Design the floor of a switchgear cabinet. It keeps dust and hands out from below and carries a few cable mounts and an earth stud, but no equipment. Sixty a year.

It lies on four rails of a bare stainless frame and becomes part of that frame. Datum is the cabinet's middle, x across and y to the rear:
- The rails' inner faces are at x = ±390 and y = ±380; each rail is 40 mm wide.
- Square 40 mm posts stand at the corners, centred on (±410, ±400).
- A 12 mm square upright stands at (-7, -393).
- Two flat uprights occupy x = 390 to 420 on either side, y = -100 to -92.
- M16 levelling spindles rise at (±380, ±370). Their nuts press on the floor, with a bush under each to take the pull.

The floor goes in from above, once the posts and lower rails stand.

With no equipment to carry and a bush under each spindle nut, the floor is only a closing sheet. I use 1.5 mm stainless 304, which can be welded to the frame and left bare like it.

The blank is 810 x 790 mm, so it laps each rail by 15 mm: enough for a weld, and clear of the frame's outer face. Everything else is laser-cut in one pass and the sheet stays flat.

Corner notches clear the posts by 2 mm. Three smaller notches in the edges give the uprights the same 2 mm, so nothing has to be forced into place. At the two flat uprights, though, the notch reaches 2 mm past the rail's inner face and leaves a slit of 2 x 12 mm on either side, which would let dust in from below. The post notches pass the rails' inner faces in the same way, and leave a hole of about 2 x 2 mm at the inner corner of each of the four posts. I therefore close both slits and all four holes with polyurethane sealant once the frame is welded and cool. It bridges the 2 mm and has no silicone vapour to foul the switchgear's contacts; at the posts it is wiped flush before the spindle nuts go on, as they reach over the holes. The notches' inner corners are rounded, 3 mm at the posts and 2 mm at the uprights.

The spindle holes are 17.5 mm for M16. They lie close to the post notches, so wider notches would soon break into them.

The part in build123d (millimetres):

```python
"""Cabinet floor."""

import math
from functools import cache
from build123d import *

CLEAR = {3: 3.4, 4: 4.5, 5: 5.5, 6: 6.6, 8: 9, 16: 17.5}
CAB_X, CAB_Y = 430, 420  # half length, half depth
TUBE = 40
POST_X, POST_Y = CAB_X - TUBE / 2, CAB_Y - TUBE / 2
BAY_X, BAY_Y = CAB_X - TUBE, CAB_Y - TUBE  # half the room between two posts
FLOOR_T = 1.5
FOOT_X, FOOT_Y = 380, 370
SPINDLE = 16
DOOR_D = 20
MULLION, MULLION_X, LATCH_PLAY = 12, -7, 1  # the square upright: its side, its x, and its gap behind the doors
BACKPLATE_Y = -100
UPRIGHT_W, UPRIGHT_T = 30, 8
UPRIGHT_X = BAY_X + UPRIGHT_W / 2
CUT = Mode.SUBTRACT
ORIGIN = [(0, 0)]


def corners(length, width):
    return [(u * length / 2, v * width / 2) for u in (-1, 1) for v in (-1, 1)]


def pad(length, width, z0, z1, points=ORIGIN, r=0, plane=Plane.XY, mode=Mode.ADD, taper=0):
    """Rectangles round the points, extruded from z0 to z1."""
    with BuildSketch(plane.offset(z0)) as outline:
        with Locations(*points):
            RectangleRounded(length, width, r) if r else Rectangle(length, width)
    extrude(outline.sketch, abs(z1 - z0), dir=plane.z_dir * math.copysign(1, z1 - z0), mode=mode, taper=taper)


def boss(diameter, z0, z1, points=ORIGIN, plane=Plane.XY, mode=Mode.ADD):
    with BuildSketch(plane.offset(z0)) as outline:
        with Locations(*points):
            Circle(diameter / 2)
    extrude(outline.sketch, abs(z1 - z0), dir=plane.z_dir * math.copysign(1, z1 - z0), mode=mode)


def bore(diameter, z0, z1, points=ORIGIN, plane=Plane.XY):
    boss(diameter, z0, z1, points, plane, CUT)


@cache
def make_cabinet_floor():
    """Where the notches pass the rails' inner faces, sealant closes the gaps after welding."""
    with BuildPart() as floor:
        pad(2 * BAY_X + 30, 2 * BAY_Y + 30, 0, FLOOR_T)
        pad(TUBE + 4, TUBE + 4, 0, FLOOR_T, corners(2 * POST_X, 2 * POST_Y), 3, mode=CUT)
        pad(MULLION + 4, 2 * MULLION + 4, 0, FLOOR_T, [(MULLION_X, DOOR_D + LATCH_PLAY - CAB_Y)], 2, mode=CUT)
        pad(UPRIGHT_W + 4, UPRIGHT_T + 4, 0, FLOOR_T, [(u * UPRIGHT_X, BACKPLATE_Y + UPRIGHT_T / 2) for u in (-1, 1)], 2, mode=CUT)
        bore(CLEAR[SPINDLE], 0, FLOOR_T, corners(2 * FOOT_X, 2 * FOOT_Y))
    return floor.part


result = make_cabinet_floor()
```
